- The gun of a wooden toy tank. It is only for looks, but children will knock it.
- It mounts on the turret's front wall, which is upright and 3 mm thick, through a slot 14.25 mm high and 3.25 mm wide.
- Datum: middle of that slot, on the wall's outer face.
- Room: up to 80 mm ahead of the datum. The deck lies 15 mm below it and ends 41 mm ahead. Behind the wall there is 4 mm before the motor.
- Loads at the muzzle: 12 N downward, 3 N sideways.
- Seen from the side it should read as a tank gun, coloured without paint.
- Glued in by children, used indoors, 3,000 a year.

The slot accepts a flat piece on edge, so the gun is a silhouette laser-cut from 3 mm foil-faced MDF. The foil covers one face only, so the other side stays bare.

It is 72 mm long. The bar is 10.5 mm high and swells into a 30.5 mm long muzzle, 19.5 mm at its widest, which makes it read as a gun. The worst section is where the bar leaves the shoulder, 67.5 mm from the tip. There 12 N down gives 810 / 55 = 15 MPa, and 3 N sideways gives 203 / 15.75 = 13 MPa. The board breaks at about 30 MPa, so a side knock of 7 N would snap it. That is the price of a single thickness.

A shoulder, 21 mm high, seats against the wall, and a 14 mm tenon goes through it, showing 1 mm behind. The bar dips by 4.5 degrees, but shoulder and tenon stay square to the wall so that both seat fully. The tenon's corners are chamfered by 0.5 mm.

The model, in OpenSCAD:

```openscad
/*
Barrel. It points to -x from the back of its shoulder, and dips; shoulder and tenon are square to the wall, so that both seat.

It lies flat on z = 0 with the orange face up, and its y is the height on the tank; the datum, in the middle of the slot, is at (0, 0, 1.5).
*/

$fn = 360;

BOARD = 3; // MDF, sold with an orange foil on one face
TENON_CHAMFER = 0.5;
BARREL_L = 72;
BARREL_H = 10.5; // one board thick, it safely bears 15 N down and 4 N sideways at the muzzle
BARREL_DIP = 4.5; // degrees below level
SHOULDER_L = 4.5;
SHOULDER_H = 21;
TENON_H = 14;
TENON_L = 4;
MUZZLE_L = 30.5;
MUZZLE_H = 19.5;
MUZZLE_END_H = 15.5;
MUZZLE_LIP = 2.5;
MUZZLE_HOLLOW = 1.5;

eps = 0.01;
neck = MUZZLE_L - BARREL_L;

// radius of an arc from its chord and its rise
function arc_radius(chord, rise) = (chord * chord / 4 + rise * rise) / (2 * rise);

module muzzle() {
    bulge_r = arc_radius(MUZZLE_L, (MUZZLE_H - MUZZLE_END_H) / 2);
    hollow_r = arc_radius(MUZZLE_END_H - 2 * MUZZLE_LIP, MUZZLE_HOLLOW);

    difference() {
        intersection() {
            translate([-BARREL_L, -MUZZLE_H])
                square([MUZZLE_L, 2 * MUZZLE_H]);
            for_top(bulge_r);
            mirror([0, 1]) for_top(bulge_r);
        }
        translate([MUZZLE_HOLLOW - BARREL_L - hollow_r, 0])
            circle(hollow_r);
    }
}

// disc whose upper edge is the bulge of the muzzle
module for_top(r) {
    translate([neck - MUZZLE_L / 2, MUZZLE_H / 2 - r])
        circle(r);
}

module tube() {
    muzzle();
    translate([neck - eps, -BARREL_H / 2])
        square([eps - neck, BARREL_H]);
}

module tenon() {
    polygon([
        [-eps, -TENON_H / 2],
        [TENON_L - TENON_CHAMFER, -TENON_H / 2],
        [TENON_L, -TENON_H / 2 + TENON_CHAMFER],
        [TENON_L, TENON_H / 2 - TENON_CHAMFER],
        [TENON_L - TENON_CHAMFER, TENON_H / 2],
        [-eps, TENON_H / 2]
    ]);
}

module barrel() {
    linear_extrude(height = BOARD)
        union() {
            rotate(BARREL_DIP) tube();
            translate([-SHOULDER_L, -SHOULDER_H / 2])
                square([SHOULDER_L, SHOULDER_H]);
            tenon();
        }
}

barrel();
```
